A small sensor board rocks back and forth with a gear wheel in a robotic hand. Its lead must not pull on the solder joints.
- Datum: centre of the board's upper face. The board has two round ears of 2.6 mm radius at x ±7.
- Two M2 countersunk screws at x ±7 already hold the board, and pass through this part as well.
- The lead is 1 mm thick with three cores, and leaves along y across the middle. Bare test pads lie on the board between the ears.
- The assembly turns in an opening 21 mm across. Other machinery passes 2.5 mm above the board, so nothing may reach that height, screw heads included.
- Load: the tug of a flexing lead.
- 60 a year; dry, indoors.

The screws are there already, so the clip is a strap under their heads: a rounded bar 19.2 x 5.2 mm, which follows the board's ears and fits the 21 mm opening.

Its underside has a gap 8.8 mm wide and 0.8 mm high. A 1 mm lead is squeezed by 0.2 mm, enough to grip it without cutting the cores, and the strap stands clear of the test pads.

Height is short, so the strap is 1.8 mm thick and the heads are sunk flush. The countersink is 1.14 mm deep, which leaves 0.66 mm under it.

I mill it from 6061 on a carrier that is then faced off, because a piece this small is hard to hold otherwise. Anodising insulates it from the board.

The part in FreeCAD (millimetres):

```python
"""Lead clip. A strap under the twist sensor's two screws. It clamps the turning end of the lead, and takes the screws' heads flush."""

import math
import FreeCAD as App
import Part
from FreeCAD import Vector

CLEARANCE = {2: 2.2, 2.5: 2.7, 3: 3.4, 4: 4.5, 6: 6.6}
SUNK_HEAD = 2.24  # ISO 10642 head, in diameters
SENSOR_SCREWS = [(-7, 0), (7, 0)]
SENSOR_EAR_R = 2.6
LEAD_CLIP_HEIGHT, LEAD_CLIP_GAP = 1.8, (8.8, 0.8)  # the gap spans the test pads and squeezes the lead


def slot(length, r):
    x = length / 2
    return Part.Wire([
        Part.LineSegment(Vector(-x, -r, 0), Vector(x, -r, 0)).toShape(),
        Part.Arc(Vector(x, -r, 0), Vector(x + r, 0, 0), Vector(x, r, 0)).toShape(),
        Part.LineSegment(Vector(x, r, 0), Vector(-x, r, 0)).toShape(),
        Part.Arc(Vector(-x, r, 0), Vector(-x - r, 0, 0), Vector(-x, -r, 0)).toShape(),
    ])


def hole(d, depth, lead=0.0):
    shape = Part.makeCylinder(d / 2, depth - lead, Vector(0, 0, -depth))
    if lead:
        shape = shape.fuse(Part.makeCone(d / 2, d / 2 + lead, lead, Vector(0, 0, -lead)))
    return shape


def sunk_hole(d, depth):
    return hole(CLEARANCE[d], depth, (SUNK_HEAD * d - CLEARANCE[d]) / 2)


clip = Part.Face(slot(math.dist(*SENSOR_SCREWS), SENSOR_EAR_R)).extrude(Vector(0, 0, LEAD_CLIP_HEIGHT))
clip = clip.cut(Part.makeBox(LEAD_CLIP_GAP[0], 2 * SENSOR_EAR_R, LEAD_CLIP_GAP[1],
                             Vector(-LEAD_CLIP_GAP[0] / 2, -SENSOR_EAR_R, 0)))
for x, y in SENSOR_SCREWS:
    clip = clip.cut(sunk_hole(2, LEAD_CLIP_HEIGHT).translated(Vector(x, y, LEAD_CLIP_HEIGHT)))

result = clip.removeSplitter()
Part.show(result)
```
